A housing is needed for the end of a drone's arm, to hold the motor above, its round 61 mm drive board inside and a 69 mm metal lid below. From the rotor's axis and the arm's axis, the 25 mm arm tube ends 40 mm out and brings leads and cooling air, the motor's 69 mm base sits at +15 mm, and the lid's inner face lies at -13 mm with a 1 mm gasket to be squeezed to 0.7 mm; four M3 screws on a 29 mm radius, at 45 degrees to the arm, pass from the lid, through notches of 4.3 mm radius in the board's edge, into the motor, and a 38 x 11 mm lens fills the upper edge opposite the tube. The rotor pulls up with 50 N and twists with 1.3 N m, the leads need a tie inside, spray and dust surround it, and 20,000 are made a year.

With a drum, a tube socket, screw bosses and a cable tie in one piece, this is a moulding: PA6-GF30, stiff enough at a wall of 2.4 mm in the arm's plane, which the draft thins to 1.9 mm at the top. The drum tapers 1 degree both ways from the arm's plane, so both mould halves draw, and one slide forms the way in for the tube.

That slide needs draft, which would leave the tube gripped at one end only. So the seat is drilled parallel afterwards. It is 45 mm long and takes 50 N x 62.5 mm = 3.1 N m about its middle. A 2.2 mm slit below it is closed by two M3 screws through lugs, and a rivet fixes the tube's place.

Four 7.4 mm bosses run the full height, so the long screws clamp solid plastic. They stand 0.7 mm proud of the lower rim, which sets the gasket's squeeze. A 3 mm shelf across the passage has a tongue for the leads' tie, which keeps a pull off the plugs.

CAD program (CadQuery, mm):

```python
"""Pod."""

import math
import cadquery as cq


def sin(degrees):
    return math.sin(math.radians(degrees))


def cos(degrees):
    return math.cos(math.radians(degrees))


def tan(degrees):
    return math.tan(math.radians(degrees))


def ring(radius, count, start=0):
    return [(radius * cos(start + 360 * k / count), radius * sin(start + 360 * k / count)) for k in range(count)]


DRAFT = 1
BORE_DRAFT = 0.6
M3_CLEAR = 3.4
RIVET_HOLE = 3.3
OUTER_D = 25
SOCKET_WALL = 2.5
POD_D, POD_WALL, POD_LOW, POD_TOP = 69, 2.4, -15.5, 15
POD_SEAT, POD_MOUTH, POD_RIVET, POD_CLAMP_X, POD_CLAMP_Z, LUG_HALF = 40, 85, 49, (-66, -78), -19, 4.5
POD_SCREW_R, POD_BOSS_D = 29, 7.4
POD_SCREWS = ring(POD_SCREW_R, 4, 45)
LENS_W = 38
LENS_H = 11
ANCHOR_X, ANCHOR_T = -26.4, 3  # the arm harness is tied to a tongue in the pod
SINK_T = 2.5
POD_GAP = 0.7
POD_RIM = POD_LOW + SINK_T + POD_GAP


def post(d, height, draft=DRAFT):
    """A drafted boss or cored hole that narrows away from its root; a negative height points down."""
    tip = d / 2 - abs(height) * tan(draft)
    direction = cq.Vector(0, 0, 1 if height > 0 else -1)
    return cq.Solid.makeCone(d / 2, tip, abs(height), cq.Vector(0, 0, 0), direction)


def posts(d, height, draft):
    solid = post(d, height, draft)
    return cq.Workplane("XY").pushPoints(POD_SCREWS).eachpoint(lambda loc: solid.moved(loc), True)


def pod_drum(inset):
    """The pod's round wall, drafted both ways from the arm's plane; with an inset, the room inside."""
    radius, lean = POD_D / 2 - inset, tan(DRAFT) * (-1 if inset else 1)
    return (
        cq.Workplane("YZ")
        .polyline([(0, POD_LOW), (radius + POD_LOW * lean, POD_LOW), (radius, 0), (radius - POD_TOP * lean, POD_TOP), (0, POD_TOP)])
        .close()
        .revolve(360, (0, 0), (0, 1))
    )


def pod_core():
    return (
        cq.Workplane("XY")
        .polyline([(-POD_MOUTH, 0), (-25, 0), (-25, 10), (2 - POD_SEAT, 10.2), (2 - POD_SEAT, OUTER_D / 2 - 0.8), (-POD_MOUTH, OUTER_D / 2 - 0.25)])
        .close()
        .revolve(360, (0, 0), (1, 0))
    )


def lens_outline(play):
    half, low = LENS_W / 2 - play, POD_TOP - LENS_H + play
    return (
        cq.Workplane("YZ")
        .workplane(offset=POD_D / 2 + 1)
        .polyline([(1 - half, low), (half - 1, low), (half, POD_TOP), (-half, POD_TOP)])
        .close()
    )


def pod_anchor():
    """A shelf across the arm's passage, with a tongue for a cable tie."""
    passage = pod_core().cut(pod_drum(POD_WALL))
    radius, edge = POD_D / 2 - POD_WALL / 2, ANCHOR_X - 2.2
    half = math.sqrt(radius**2 - edge**2)
    base = cq.Workplane("XY", origin=(0, 0, -ANCHOR_T / 2))
    shelf = base.moveTo(edge, -half).threePointArc((-radius, 0), (edge, half)).close().extrude(ANCHOR_T)
    tongue = base.center(ANCHOR_X, 0).rect(6, 4).extrude(ANCHOR_T)
    head = base.center(ANCHOR_X + 2.6, 0).slot2D(6, 1.6, 90).extrude(ANCHOR_T)
    return shelf.union(tongue).union(head).cut(passage)


def pod_moulding():
    socket = cq.Workplane("YZ").circle(OUTER_D / 2 + SOCKET_WALL).extrude(-POD_MOUTH)
    lug_outline = (
        cq.Sketch()
        .rect(24, 2 * (LUG_HALF + (-10 - POD_CLAMP_Z - 3) * tan(BORE_DRAFT)))
        .vertices()
        .fillet(1.5)
    )
    lug = (
        cq.Workplane("XY", origin=(sum(POD_CLAMP_X) / 2, 0, -10))
        .placeSketch(lug_outline)
        .extrude(POD_CLAMP_Z + 5.5, taper=BORE_DRAFT)
    )
    sink_room = cq.Workplane(obj=post(POD_D + 0.6, POD_RIM - POD_LOW, 3)).translate((0, 0, POD_LOW))
    slit = (
        cq.Workplane("XY", origin=(-POD_MOUTH, 0, POD_CLAMP_Z - 5))
        .slot2D(70, 2.2)
        .extrude(15, taper=DRAFT)
    )
    pod = (
        pod_drum(0)
        .union(socket)
        .union(lug)
        .cut(pod_drum(POD_WALL))
        .cut(sink_room)  # room for the heat sink and its gasket
        .cut(pod_core())
        .union(pod_anchor())
        .cut(slit)  # the clamp's slit
        .cut(lens_outline(0).extrude(-12))
    )
    for height in (POD_TOP, POD_LOW + SINK_T):
        pod = pod.union(posts(POD_BOSS_D, height, BORE_DRAFT))
        pod = pod.cut(posts(M3_CLEAR, height, -BORE_DRAFT))
    return pod


seat = (
    cq.Workplane("XY")
    .polyline([(-POD_MOUTH, 0), (OUTER_D / 2 / tan(59) - POD_SEAT, 0), (-POD_SEAT, OUTER_D / 2), (0.6 - POD_MOUTH, OUTER_D / 2), (-POD_MOUTH, OUTER_D / 2 + 0.6)])
    .close()
    .revolve(360, (0, 0), (1, 0))
)
clamp_holes = (
    cq.Workplane("XZ", origin=(0, 2 * LUG_HALF, 0))
    .pushPoints([(x, POD_CLAMP_Z) for x in POD_CLAMP_X])
    .circle(M3_CLEAR / 2)
    .extrude(4 * LUG_HALF)
)
rivet_hole = cq.Workplane("XY", origin=(-POD_RIVET, 0, 0)).circle(RIVET_HOLE / 2).extrude(OUTER_D)

result = (
    pod_moulding()
    .cut(seat)  # the tube's seat is drilled parallel
    .cut(clamp_holes)
    .cut(rivet_hole)
)
```
